A cooled cabinet's steel liner must not touch its steel door frame, or heat crosses and the frame sweats. This strip parts them along one upright side of the door opening.

Sizes across the joint count from the chamber wall's inner face:
- The wall is 1 mm sheet. At the front it turns outward, with a 1 mm inside radius, into a lip that ends at 14.5 mm.
- The frame's 1 mm return lies at 16 to 17 mm. Its rear edge is level with the lip's rear face.
- Foam is injected behind both, and also fills the space in front of that level beyond 17 mm. It must not leak out through the joint.
- The liner, with the strip already stuck to it, slides into the frame from behind and must end up centred.
- The chamber is 1,338 mm high, the frame's opening 1,370 mm. Strips of the same section run along top and bottom.
- The chamber runs at 10 to 50 °C.

Volume: 400 a year. A small die is affordable.

PVC conducts heat about a hundredth as well as stainless steel, and it stays firm at 50 °C. The section is the same all along, so one small extrusion die makes it, and a saw mitres the ends to meet the top and bottom strips.

The body is 21 mm wide and 5 mm thick and lies behind the joint. It starts 2 mm from the chamber's face, just clear of the wall's inside radius, and backs the lip over 12.5 mm. On the other side it reaches 6 mm past the frame's return. There the foam sets in front of it and behind it, and locks it in place.

A tongue 1.5 mm wide and 3 mm deep fills the slit between lip and return. It centres the liner and shuts the way out for the foam. Its front corner on the frame's side has a 1 mm chamfer, which leads it in as the liner slides forward.

Along its outer edge the strip is 1,384 mm long, along its inner edge 1,342 mm.

The model, in FreeCAD:

```python
"""Long breaker strip.

x = 0 lies 17 mm from the chamber's face, on the far side of the frame's return; +x points away from the chamber.
y = 0 is the lip's rear face, and +y points to the rear. z runs along the strip from its middle.
"""

import FreeCAD as App
import Part
from FreeCAD import Vector

T = 1  # the usual folded sheet; inside radii are one thickness
WIDTH = 750
JAMB = 54
OPEN_W, OPEN_H = WIDTH - 2 * JAMB, 1370
ROOM_W = 610
LIP = 14.5
BREAKER_W, BREAKER_T, BREAKER_LAP = 15, 5, 6


def prism(points, direction):
    """A closed outline, extruded."""
    return Part.Face(Part.makePolygon(points + points[:1])).extrude(direction)


def breaker_section(z):
    """Its tongue centres the liner in the door frame and fills the slit between them."""
    tongue = -T - ((OPEN_W - ROOM_W) / 2 - LIP)
    return [
        Vector(-BREAKER_W, 0, z),
        Vector(tongue, 0, z),
        Vector(tongue, -3, z),
        Vector(-T - 1, -3, z),
        Vector(-T, -3 + 1, z),
        Vector(-T, 0, z),
        Vector(BREAKER_LAP, 0, z),
        Vector(BREAKER_LAP, BREAKER_T, z),
        Vector(-BREAKER_W, BREAKER_T, z),
    ]


length = OPEN_H + 2 * T

half = length / 2 + 20
strip = prism(breaker_section(-half), Vector(0, 0, 2 * half))

# both ends are mitred at 45 degrees, longest at the lap
x0, x1 = -BREAKER_W - 5, BREAKER_LAP + 5
mitres = prism(
    [
        Vector(x0, -10, -length / 2 - x0),
        Vector(x1, -10, -length / 2 - x1),
        Vector(x1, -10, length / 2 + x1),
        Vector(x0, -10, length / 2 + x0),
    ],
    Vector(0, 20, 0),
)

result = strip.common(mitres)
Part.show(result)
```
